A steel ring clamps each 10 kV bushing to the transformer's cover by the porcelain collar at its foot. Steel must not bear on the glaze, where a high spot could start a crack. We need a part to go between the two, three per transformer and 1,200 a year.

All diameters are about the bushing's axis:

- Collar: 110 mm outside, with a flat top out to 108 mm.
- Clamping ring: flat underside, bore 96 mm.
- Four M10 studs on a 123 mm circle pass the collar and go up through the ring. They leave 113 mm between them.

The nuts draw the ring down until the rubber gasket under the collar is squeezed from 5 to 4 mm. Oil pressure adds little: 0.03 MPa on the 74 mm hole in the cover is 129 N.

It sits in outdoor air under a hood, out of the rain, at -45 to +40 °C.

Ring and collar overlap only between 96 and 108 mm, so a flat washer that covers this band does the job. I make it of pressboard, 1.5 mm thick: it yields a little over high spots in the fired glaze and spreads the clamping force, yet unlike rubber it doesn't keep creeping out from under the ring.

The bore is 95 mm, so the ring's inner edge still lies on the board with 0.5 mm to spare. The outside is 112 mm, 1 mm past the collar all round, and fits between the four studs with 0.5 mm of play on each side. The studs therefore centre it, and it needs neither holes nor glue.

A steel-rule die cuts both circles in one stroke. Such a die is cheap enough for 1,200 a year, and flat board needs no further work.

The model, in build123d:

```python
"""Collar cushion."""

from functools import cache
from build123d import *

CUSHION_T = 1.5
COLLAR_D = 110
RING_BORE = 96


def outline(points, radii=()):
    with BuildSketch() as sketch:
        Polygon(*points, align=None)
        for point, radius in zip(points, radii):
            if radius:
                fillet(sketch.vertices().sort_by_distance((*point, 0))[0], radius)
    return sketch.sketch


def turned(profile, radii=(), mode=Mode.ADD):
    revolve(Plane.XZ * outline(profile, radii), Axis.Z, mode=mode)


def tube(bore, outside, start, end):
    turned([(bore / 2, start), (outside / 2, start), (outside / 2, end), (bore / 2, end)])


@cache
def make_collar_cushion():
    """Pressboard, so that no metal bears on the porcelain."""
    with BuildPart() as cushion:
        tube(RING_BORE - 1, COLLAR_D + 2, 0, CUSHION_T)
    return cushion.part


result = make_collar_cushion()
```
